At each end of a laser cutter's moving gantry, the crossbeam, 175 mm high, stands 150 mm above a flat seat plate that rides on the guides. The piece between them must hold beam and plate square and come apart for transport. From its middle, six M8 tie bolts pass from plate to beam at x = -68, 0 and +68, y = ±50, and 5 mm dowels locate both joints at x = 0, y = ±65, each 10 mm deep in this piece. The drive can push with 3200 N along y at the beam's height. Other parts leave a space of 185 x 155 mm, and every gram is accelerated at 0.7 g. Each year takes 400.

Bolts through the middle want a hollow piece, and low mass wants aluminium. Rectangular 6063-T6 tube of 180 x 140 x 10 mm does both. Inside, the bolts clear the long walls by 6 mm and the short ones by 8 mm.

Both ends are faced after sawing, because their parallelism sets the beam's. The dowel holes sit in the middle of the 10 mm walls, reamed to 4.99 mm so the pins stay in this piece, and are 12 mm deep for clearance under the pin.

The push acts at the beam's middle, 150 + 175 / 2 = 238 mm above the plate. It bends the tube with 3200 x 238 = 762 000 N mm, or 3.1 MPa at a section modulus of 242 000 mm³. Six bolts at about 17 kN press the 5700 mm² end face with 18 MPa. The joint therefore never opens, and friction carries the push. Paint finishes the outside.

CAD program (CadQuery, mm):

```python
"""Riser. Both ends are faced and dowelled; six tie bolts inside it clamp it between seat and beam."""

import cadquery as cq

SIDES = (1, -1)  # both ways along an axis
DOWEL_TIGHT = 4.99
DOWEL_DEEP = 12
BLOCK = (48, 84, 40)
PLATE_Z = (BLOCK[2], BLOCK[2] + 20)
RISER = (180, 140, 10)
RISER_DOWELS = [(0, s * (RISER[1] - RISER[2]) / 2) for s in SIDES]
BEAM_UNDER = 210


def box_tube(size, length):
    """Rectangular tube about the origin."""
    w, h, wall = size
    bore = cq.Workplane("XY").box(w - 2 * wall, h - 2 * wall, length).edges("|Z").fillet(wall)
    return cq.Workplane("XY").box(w, h, length).edges("|Z").fillet(2 * wall).cut(bore)


high = BEAM_UNDER - PLATE_Z[1]
riser = box_tube(RISER, high)
for s in SIDES:
    dowels = (
        cq.Workplane("XY", origin=(0, 0, s * high / 2))
        .pushPoints(RISER_DOWELS)
        .circle(DOWEL_TIGHT / 2)
        .extrude(-s * DOWEL_DEEP)
    )
    riser = riser.cut(dowels)

result = riser
```
